A flat gear reducer, Ø62, sits in a bore at a robot's wrist and must be kept from turning and from sliding out. From its axis, x forward: its outer face has a Ø24 pilot, 2.5 mm high, and twelve M3 threads on Ø54. The casting round it offers four M4 threads at x −65 and −43, z ±22.5, level with that face. They lie in a pocket 3 mm deep and 57 mm wide, which ends 72 mm behind the axis; round the reducer, the wall of its Ø62 bore also stands 3 mm above the face. A drive belt, up to 36 mm wide over its loop, runs rearward from the axis, 4.2 mm outside the face; the flange of its pulley begins at 3.5 mm. The peak torque is 44 N m, in both directions. A cover keeps out splashes; two of its screws pass through the holder into the M3 threads 30° to either side of straight ahead. The holder may reach 72 mm back, 28.5 mm to each side in the pocket and 31 mm from the axis in the bore. 1,000 a year.

The holder has to fit in the 3.5 mm under the pulley, so it is a flat plate, 3 mm thick, with 0.5 mm to spare. S235 is laser cut with all its holes and zinc plated; nothing needs bending or threads.

A Ø24.2 hole fits the reducer's pilot, and twelve Ø3.4 holes match its threads. A tail reaches 71 mm back to the four M4 screws. Their middle lies 54 mm from the axis, so with the reducer held in its bore they share 44 / 0.054 = 815 N, or about 200 N each. Friction under an M4 pulled to 4 kN bears 600 N.

The belt runs between the M4 heads, which stand higher than its lower edge; the ±22.5 mm spacing leaves about 2 mm on each side. It also passes over the two M3 holes 30° to either side of straight back. These stay empty: a cap screw's head there would rise 1.8 mm past the belt's lower edge and rub on its teeth. Seven of the other M3 share 44 / 0.027 = 1,630 N, or about 230 N each, and friction under an M3 pulled to 2 kN bears 300 N. The front is a 30.7 mm radius round the reducer, and the tail is 56 mm wide. That leaves 0.3 mm to the bore's wall and 0.5 mm to each side of the pocket.

CAD program (FreeCAD, mm):

```python
"""Reducer plate, drawn flat: the origin is on the reducer's axis and face, x points forward, y lies along the brief's z, and z points outward."""

import math
import FreeCAD as App
import Part
from FreeCAD import Vector

FOREARM = 365
PLATE_T = 3  # this plate, and those of the small motors
J5_UNIT_PCD, J5_UNIT_N, J5_UNIT_PILOT = 54, 12, 24


def ring(pcd, n):
    """Spots on a bolt circle about the z axis."""
    angles = [2 * math.pi * k / n for k in range(n)]
    return [(pcd / 2 * math.cos(a), pcd / 2 * math.sin(a)) for a in angles]


def both_sides(corners):
    """The corners (x, y, radius) of an outline, from those on one side of the x axis."""
    return [*corners, *((x, -y, r) for x, y, r in corners[::-1])]


SIDE_PLATE_TAIL, SIDE_PLATE_HALF = 71, 28  # the reducer plate reaches so far behind the wrist's axis
SIDE_PLATE_SCREWS = [(x, z) for x in (300, 322) for z in (-22.5, 22.5)]  # the J5 belt runs between their heads
NOSE_R = 30.7

corners = both_sides(((0, -NOSE_R, 0), (-4, -NOSE_R, 20), (-12, -SIDE_PLATE_HALF, 3), (-SIDE_PLATE_TAIL, -SIDE_PLATE_HALF, 6)))
holes = [
    (J5_UNIT_PILOT + 0.2, 0, 0),
    *((3.4, x, y) for x, y in ring(J5_UNIT_PCD, J5_UNIT_N)),
    *((4.5, x - FOREARM, z) for x, z in SIDE_PLATE_SCREWS),
]


def rounded_path(corners):
    """The lines and arcs of an open path, rounded at each corner between its ends."""
    points = [Vector(x, y, 0) for x, y, _ in corners]
    edges, start = [], points[0]
    for k in range(1, len(points) - 1):
        here, r = points[k], corners[k][2]
        back = (points[k - 1] - here).normalize()
        on = (points[k + 1] - here).normalize()
        half = back.getAngle(on) / 2
        first = here + back * (r / math.tan(half))
        middle = here + (back + on).normalize() * (r * (1 / math.sin(half) - 1))
        last = here + on * (r / math.tan(half))
        edges += [Part.LineSegment(start, first).toShape(), Part.Arc(first, middle, last).toShape()]
        start = last
    edges.append(Part.LineSegment(start, points[-1]).toShape())
    return edges


nose = Part.Arc(Vector(0, NOSE_R, 0), Vector(NOSE_R, 0, 0), Vector(0, -NOSE_R, 0)).toShape()
blank = Part.Face(Part.Wire(rounded_path(corners) + [nose]))
plate = blank.extrude(Vector(0, 0, PLATE_T))
plate = plate.cut([Part.makeCylinder(d / 2, PLATE_T + 2, Vector(x, y, -1)) for d, x, y in holes])

result = plate
Part.show(result)
```
